- A small cushion used at three places in a 15 g toy aircraft, 300,000 a year. One size for all three is preferred.
- Places 1 and 2: under a 3.7 g battery pouch, which they must hold in place. In a fall, a rib in the cover in front of the pouch and two screw posts behind it stop it within 0.4 mm. It slopes 6° over a flat chip 7 mm square and over bare circuit board. Over 3 mm along the slope the gap runs from about 0.85 to 1.15 mm.
- Place 3: on a camera housing 6.4 mm wide and 2.4 mm long. Between the lens barrel and a flexible cable, 3.6 mm is free. A rib 1.2 mm thick and 6 mm wide comes down to 0.65 mm above the housing and must hold the camera without rattle.
- Indoor use, with falls from 1.5 m. The surfaces cannot take screws or clips.

The camera has the least room, so it sets the outline: 3 x 6 mm fits the 3.6 mm space and the housing's 6.4 mm width, and overhangs its length slightly. The same pad then serves under the battery.

Foam 1.0 mm thick suits both kinds of gap. Under the rib it is squeezed to 0.65 mm, or by 35 %, which keeps a steady press on the camera. Under the sloping pouch, 1.0 mm is the middle of the gap: the narrow edge is squeezed first, and the pouch must be pushed down until the wide edge touches and sticks.

Adhesive on both faces replaces any other fastening. It keeps the pouch from shifting in flight; in a fall the foam gives, and the rib and posts take the pouch's blow. The pad is die cut from self-adhesive strip, with 0.5 mm corner radii.

The part in build123d (millimetres):

```python
"""Foam pad."""

from build123d import *

PAD_SIZE = (3, 6, 1.0)
PAD_R = 0.5
size = PAD_SIZE

with BuildPart() as pad:
    with BuildSketch():
        RectangleRounded(*size[:2], PAD_R)
    extrude(amount=size[2])

result = pad.part
```
